One conductor takes 1,500 A from a busbar inside a power shelf to the rack's clip. 1,000 a year. Allowed: 5 A/mm².

Datum: x from the shelf's front, y from centre, z from underside.

- Busbar: top z 31.5, x 522 to 557; M6 threads at x 531.5 and 548.5, y 36.5 and 73.
- Opposite-pole bar: x 559 to 594, top z 30 between y 21 and 89, otherwise 31.5.
- Lid underside: z 43.3, to x 637; over the busbars its ribs and an insulating film reach down to z 42.55.
- Support ledge: z 30 with a 1 mm pad, x 621 to 637, y 23 to 207; insulated M4 clamp screws at x 628, y 40 and 190, heads below the top face.
- Rear cover, earthed steel: outer face x 637, from the floor to the ledge, and up to the lid between y -21 and 21 and from y 209 outward.
- Clip: upright blade, y 5.5 to 15.5, z 1 to 39, tip x 835, bare for 54, 20° lead-in.
- Spacer screws, M4: x 652.5 and 690.5, z 11.
- Elsewhere a 0.5 mm insulating coat follows.
- Tip loads: 150 N forward, 100 N down.

The conductor starts flat and ends upright. I make it from one 10 mm copper plate, laser-cut and bent with an 8 mm inside radius, because a separate blade would add a second 1,500 A joint. It is silver-plated for its contact faces.

The flat part lies from z 31.5 to 41.5. It is 60 mm wide over the bars. Through a pair of screw seats that leaves 381 mm², or 3.9 A/mm² at most. It spreads to 180 mm at the ledge so that its clamp screws stand 150 mm apart. Seats 5.5 mm deep sink the screw heads of the flat part below the lid.

The bend needs a relief at its end, which leaves a neck of 10 × 22 mm. At 6.8 A/mm² for about 10 mm this exceeds the limit, so the part as drawn must change: a copper strip 5 mm thick, x 702 to 752 and z 2 to 22, silver-brazed to the face at y 15.5 after bending and before plating. That adds 100 mm² to the neck's 220, which gives 4.7 A/mm². The temperature test is still to do. Behind it the blade is 42.5 mm high, then 38 mm in the clip: 3.5 and 3.9 A/mm².

The 100 N tip load bends the neck at 14 MPa. The tip is ground 2 mm each side at 20°.

The part in CadQuery (millimetres):

```python
"""Plus plate."""

from math import radians, tan
import cadquery as cq

HEIGHT = 44.3
BAY = 73
PLATE_T = 10
PLATE_R = 8
PLATE_TOP = 41.5
PLATE_Z = PLATE_TOP - PLATE_T
BLADE_Y, BLADE_Z, BLADE_H, CREST, BLADE_END, BLADE_CORNER = 5.5, 1, 38, 4.5, 835, 3  # 425 mm2 at the crest for 1,500 A
LEAD_IN, LEAD_ANGLE = 2, 20
FLAT_Y = BLADE_Y + PLATE_T + PLATE_R  # where the bend begins
PAD_Y, PAD_END, FLARE_X, WING_X = 25, 85, 598, 616  # inside the shelf the plate is narrow and lets the air by
PLATE_Y, BEND_X0, BEND_X1, TAPER_X, COAT_END = 205, 640, 722, 653, 781
NOTCH_W, NOTCH_Z = 10, PLATE_Z - PLATE_R - 0.5  # bend relief
M6_CLEAR, M4_CLEAR, SEAT_D, SEAT_DEEP = 6.6, 4.5, 14.5, 5.5  # seats for screw heads and conical washers
EXIT_X, EXIT_Y, EXIT_PITCH = 628, (PAD_Y + PLATE_Y) / 2, 150  # middle of a clamp, and its two screws
EXIT_SCREWS = [(EXIT_X, s * EXIT_Y + t * EXIT_PITCH / 2) for s in (1, -1) for t in (-1, 1)]
SPACER_X = (BEND_X0 + BEND_X1) / 2
SPACER_Z = 11
SPACER_SCREWS = [(SPACER_X + (i - 1.5) * 19, (-1) ** i) for i in range(4)]  # x and side: no screw reaches both poles
FRONT_X = 522
BOLTS = [(x, y) for x in (9.5, 26.5) for y in (BAY / 2, BAY)]  # from a bar's front face


def plate_outline(front):
    return [(BEND_X0, FLAT_Y), (BEND_X0, PAD_Y), (front, PAD_Y), (front, PAD_END), (FLARE_X, PAD_END), (WING_X, PLATE_Y),
            (TAPER_X, PLATE_Y), (BEND_X1, FLAT_Y)]


def blade_outline():
    """x and height. The bare end slides into the clip that the rack's maker bolts to its busbars."""
    low, top, bend, rise, c = BLADE_Z, BLADE_Z + BLADE_H, PLATE_Z - PLATE_R, BEND_X1 + NOTCH_W, BLADE_CORNER
    return [(BEND_X0, bend), (BEND_X0, low), (BLADE_END - c, low), (BLADE_END, low + c), (BLADE_END, top - c), (BLADE_END - c, top),
            (COAT_END - 2, top), (COAT_END - 2 - c, top + CREST), (rise + c, top + CREST), (rise, top + CREST - c), (rise, NOTCH_Z + c),
            (rise - c, NOTCH_Z), (BEND_X1, NOTCH_Z), (BEND_X1, bend)]


def plate_seats(front):
    """The screws into the main bar, and those of the clamp."""
    return [(front + x, y) for x, y in BOLTS] + EXIT_SCREWS[:2]


def spacer_holes(side):
    return [(x, SPACER_Z) for x, s in SPACER_SCREWS if s == side]


def bent_plate(front):
    flat = cq.Workplane("XY", origin=(0, 0, PLATE_Z)).polyline(plate_outline(front)).close().extrude(PLATE_T)
    bend = (
        cq.Workplane("YZ", origin=(BEND_X0, 0, 0))
        .moveTo(BLADE_Y, PLATE_Z - PLATE_R)
        .radiusArc((FLAT_Y, PLATE_TOP), PLATE_R + PLATE_T)
        .lineTo(FLAT_Y, PLATE_Z)
        .radiusArc((BLADE_Y + PLATE_T, PLATE_Z - PLATE_R), -PLATE_R)
        .close()
        .extrude(BEND_X1 - BEND_X0)
    )
    blade = cq.Workplane("XZ", origin=(0, BLADE_Y, 0)).polyline(blade_outline()).close().extrude(-PLATE_T)
    return flat.union(bend).union(blade)


front = FRONT_X
side = 1

run = LEAD_IN / tan(radians(LEAD_ANGLE))
lead_in = (
    cq.Workplane("XY")
    .polyline([(BLADE_END - run, BLADE_Y), (BLADE_END, BLADE_Y), (BLADE_END, BLADE_Y + LEAD_IN)])
    .close()
    .extrude(HEIGHT, both=True)
)

plate = (
    bent_plate(front)
    .copyWorkplane(cq.Workplane("XY", origin=(0, 0, PLATE_TOP)))
    .pushPoints(plate_seats(front))
    .cboreHole(M6_CLEAR, SEAT_D, SEAT_DEEP, PLATE_T)
    .copyWorkplane(cq.Workplane("XZ", origin=(0, BLADE_Y, 0)))
    .pushPoints(spacer_holes(side))
    .hole(M4_CLEAR, PLATE_T)
    .cut(lead_in)
    .cut(lead_in.mirror("XZ", (0, BLADE_Y + PLATE_T / 2, 0)))
)

result = plate
```
